On a sack gripper, each jaw's air cylinder lies beside the frame, and its rear lug needs something to push against. That's this part, one at each end of the frame.

Set the origin on the frame's centreline, at the top of its end face. The end face is the edge of a steel plate, 160 wide and 12 thick. Below it are the ends of two 15 mm cheeks, flush with the plate's sides and going down another 26 mm. The cylinder's lug is 12 thick and 30 high, centred 135 mm to one side and 20 mm down, and it meets your part square on.

If a jaw jams, the cylinder pushes with 1.2 kN straight away from the frame's end; opening, it pulls with 1.0 kN. The gripper hangs on a fast arm, so keep it light. 120 a year, in a dusty hall.

The lug sits 55 mm outside the frame, so this is a short cantilever loaded at right angles to the end face. A flat bar across the whole end does it: 12 mm S235, laser cut, 235 x 38, corners rounded by 3.

38 mm is the height of plate and cheeks together, 12 + 26. The bar can then be welded to both, and the cheeks share the load instead of the plate's thin edge taking it alone. The lug's 30 mm also falls within that height.

It starts flush with the far side of the frame, at 80, so the weld runs over all 160 mm. On the loaded side it goes to 155, which leaves 14 mm beyond the lug for a weld on both of its faces.

A jam gives 1,200 x 55 = 66 N m at the frame's edge. The section has 38 x 12² / 6 = 912 mm³, so 72 MPa against 235.

The model, in FreeCAD:

```python
"""Outrigger."""

import FreeCAD as App
import Part
from FreeCAD import Vector

GRIP_W = 160
CRANK_X = 135
OUTRIGGER_H, OUTRIGGER_T = 38, 12


def plate(xs, ys, t, radius):
    """A plate on z = 0, its upright edges rounded by radius."""
    box = Part.makeBox(xs[1] - xs[0], ys[1] - ys[0], t, Vector(xs[0], ys[0], 0))
    upright = [e for e in box.Edges if e.BoundBox.ZLength > t / 2]
    return box.makeFillet(radius, upright)


def make_outrigger():
    return plate((-GRIP_W / 2, CRANK_X + 20), (-OUTRIGGER_H, 0), OUTRIGGER_T, radius=3)


result = make_outrigger()
Part.show(result)
```
